The dirt basket of a pool cleaner has to hold at least 2 litres and lift out by hand. Origin: middle of the suction slot, x forward; heights from the pool floor.

It hangs in a deck opening of 107 × 227 mm (x, y) at height 160 and must pass through it. Below, a throat with an opening of 30 × 160 mm ends in a collar, 34 × 164 mm, at height 32. Round it lies soft foam, its top at 23.5, its inner edge 3 mm outside the opening.

Straining is done by a bought polyester mesh sleeve, 0.3 mm thick and 118 mm high. A rubber flap, 1.5 mm thick, stops dirt falling back; its four 5 mm holes are at x = 13.5, y = ±27 and ±63. Two steel strips, 1 mm thick, clamp it with 2.9 × 9.5 mm tapping screws. A separate cover with the hand grip has a tongue at each end, 3.3 mm wide, at heights 173.5 to 180, reaching y = ±113.4. The hull's lid, once shut, lets cover and basket rise by less than 0.5 mm.

Full, it pulls with 30 N on the tongues. Flow is about 12 m³/h. Make 30,000 a year.

The opening sets the plan: 106 × 226 mm, with walls drawn in by 1.2° so that the basket slides out of both its mould and the hull. A 4 mm flange hangs it on the deck. Inside there is room for about 2.7 litres.

PP is tough, light and indifferent to pool water. It is moulded over the mesh sleeve, so no glued edge can open. The 2 mm walls have 24 windows, about 470 cm² in all, so 12 m³/h crosses the mesh at only 0.07 m/s.

A chimney fits over the throat's collar. Its lower rim stands at height 22, 1.5 mm into the foam. Its top, at 58, is the flap's seat, above the incoming water, with collars 1.2 mm high in the flap's holes and bosses for its screws.

At each end a clip 24 mm wide rises to height 190, with an eye for the cover's tongue. Thumbs bend the clips outward to free the cover. With 15 N each, they see under 1 MPa beside the eye.

The part in FreeCAD (millimetres):

```python
"""Basket. The origin lies on the pool floor, 102 mm ahead of the suction slot's middle; x is forward, z up."""

import FreeCAD as App
import Part
from FreeCAD import Vector
from math import radians, sqrt, tan

SIDES = (1, -1)  # left, right
WALL = 2.5
DRAFT = 1.0
LEAST_DRAFT = 0.6
PILOT = {2.2: 1.7, 2.9: 2.3, 3.5: 2.8}  # for thread-forming screws
INLET_X, INLET = -102, (30, 160)
INLET_RIM = 2
STRIP_SCREWS = (-18, 18)
FLAP_COLLAR = (5, 1.2)  # each strip is screwed down on two, and squeezes its flap by a fifth
BASKET_X, BASKET, BASKET_SPAN = INLET_X, (106, 226), (24, 160)
BASKET_WALL, BASKET_R, BASKET_DRAFT, BASKET_FLANGE = 2, 14, 1.2, 4
MESH_SPAN, MESH_THICK = (30, 148), 0.3
CHIMNEY_TOP, INLET_STRIP_AT = 58, (INLET_X + 13.5, 45)
CLIP_WIDTH, CLIP_TOP, TONGUE_Z, TONGUE = 24, 190, 180, (2.6, 6.5)  # a thumb bends a clip outward with 5 N to free the cover


def outline(plan, z, inset=0.0):
    """A closed wire at height z around a plan (x0, x1, y0, y1, radius), moved inward by inset."""
    x0, x1, y0, y1, radius = plan
    x0, x1, y0, y1 = x0 + inset, x1 - inset, y0 + inset, y1 - inset
    if not radius:
        return Part.makePolygon([Vector(x, y, z) for x, y in ((x0, y0), (x1, y0), (x1, y1), (x0, y1), (x0, y0))])
    r = radius - inset
    k = r * (1 - sqrt(0.5))  # from a side to the middle of a corner's arc
    points = [Vector(x, y, z) for x, y in (
        (x0 + r, y0), (x1 - r, y0), (x1 - k, y0 + k),
        (x1, y0 + r), (x1, y1 - r), (x1 - k, y1 - k),
        (x1 - r, y1), (x0 + r, y1), (x0 + k, y1 - k),
        (x0, y1 - r), (x0, y0 + r), (x0 + k, y0 + k))]
    edges = []
    for i in range(0, 12, 3):
        start, end, middle = points[i:i + 3]
        edges.append(Part.LineSegment(start, end).toShape())
        edges.append(Part.Arc(end, middle, points[(i + 3) % 12]).toShape())
    return Part.Wire(edges)


def oblong(length, width, radius=0, at=(0, 0)):
    """The plan of a rectangle about its middle."""
    return (at[0] - length / 2, at[0] + length / 2, at[1] - width / 2, at[1] + width / 2, radius)


def prism(plan, start, end, draft=0.0, inset=0.0):
    """A plan drawn out from start to end along z, narrowing by its draft."""
    if draft:
        narrowed = inset + abs(end - start) * tan(radians(draft))
        return Part.makeLoft([outline(plan, start, inset), outline(plan, end, narrowed)], True, True)
    return Part.Face(outline(plan, start, inset)).extrude(Vector(0, 0, end - start))


def basket_plan(out=0.0):
    return oblong(BASKET[0] + 2 * out, BASKET[1] + 2 * out, BASKET_R + out, (BASKET_X, 0))


def inlet_plan(out=0.0):
    return oblong(INLET[0] + 2 * out, INLET[1] + 2 * out, 5 + out, (INLET_X, 0))


def strip_screws(x, y):
    """The screws of a left and a right clamping strip."""
    return [(x, side * y + offset) for side in SIDES for offset in STRIP_SCREWS]


INLET_FLAP_HOLES = strip_screws(*INLET_STRIP_AT)


def basket_form(inset):
    low, high = BASKET_SPAN
    return prism(basket_plan(), high + WALL, low + inset, BASKET_DRAFT, inset)


def chimney(inset):
    return prism(inlet_plan(4.7), BASKET_SPAN[0] - INLET_RIM - inset, CHIMNEY_TOP - inset, 0.5, inset)


def basket_windows(reach=20):
    """Mesh windows through the front and back walls, and through the side walls with the eyes of the clips."""
    low, high = MESH_SPAN[0] + 5, MESH_SPAN[1] - 5
    rows = [(low, (low + high) / 2 - 3), ((low + high) / 2 + 3, high)]
    reach_x, reach_y = BASKET[0] / 2 + reach, BASKET[1] / 2 + reach
    front = [prism((y - 21, y + 21, *row, 3), BASKET_X - reach_x, BASKET_X + reach_x) for y in (-72, -24, 24, 72) for row in rows]
    left = [prism((BASKET_X + x - 16, BASKET_X + x + 16, *row, 3), -reach_y, reach_y) for x in (-19, 19) for row in rows]
    left.append(prism(oblong(5, TONGUE[1] + 1.4, 0, (BASKET_X, TONGUE_Z - TONGUE[1] / 2 - 0.5)), -reach_y, reach_y))
    # front plans are drawn in (y, z), side plans in (x, z)
    return [w.rotated(Vector(), Vector(1, 1, 1), 120) for w in front], [w.rotated(Vector(), Vector(1, 0, 0), 90) for w in left]


def filter_mesh():
    """The room for the mesh, sunk into the inside of the walls."""
    low, high = MESH_SPAN
    inset = BASKET_WALL - MESH_THICK + (BASKET_SPAN[1] + WALL - high) * tan(radians(BASKET_DRAFT))
    return prism(basket_plan(), high, low, BASKET_DRAFT, inset)


high = BASKET_SPAN[1]
front, left = basket_windows()

basket = basket_form(0).fuse(prism(basket_plan(BASKET_FLANGE), high, high + WALL)).removeSplitter()
basket = basket.cut(basket_form(BASKET_WALL))
clips = [prism(oblong(CLIP_WIDTH, BASKET_WALL, 0, (BASKET_X, side * (BASKET[1] - BASKET_WALL) / 2)), high + WALL, CLIP_TOP, LEAST_DRAFT) for side in SIDES]
basket = basket.fuse(clips).removeSplitter()
basket = basket.cut(filter_mesh())
basket = basket.cut(front).cut(left)

basket = basket.fuse(chimney(0)).removeSplitter()
mouth = prism(oblong(23, INLET[1] - 4, 4, (INLET_X - 4, 0)), CHIMNEY_TOP - 3, CHIMNEY_TOP + 1)
basket = basket.cut(chimney(BASKET_WALL)).cut(mouth)

bosses = [prism((x - 2.8, x + 5, y - 2.8, y + 2.8, 1.5), CHIMNEY_TOP - 1, CHIMNEY_TOP - 8, DRAFT) for x, y in INLET_FLAP_HOLES]
collars = [Part.makeCylinder(FLAP_COLLAR[0] / 2, FLAP_COLLAR[1], Vector(x, y, CHIMNEY_TOP)) for x, y in INLET_FLAP_HOLES]
basket = basket.fuse(bosses + collars).removeSplitter()
basket = basket.cut([Part.makeCylinder(PILOT[2.9] / 2, 11, Vector(x, y, CHIMNEY_TOP - 9)) for x, y in INLET_FLAP_HOLES])

result = basket.removeSplitter()
Part.show(result)
```
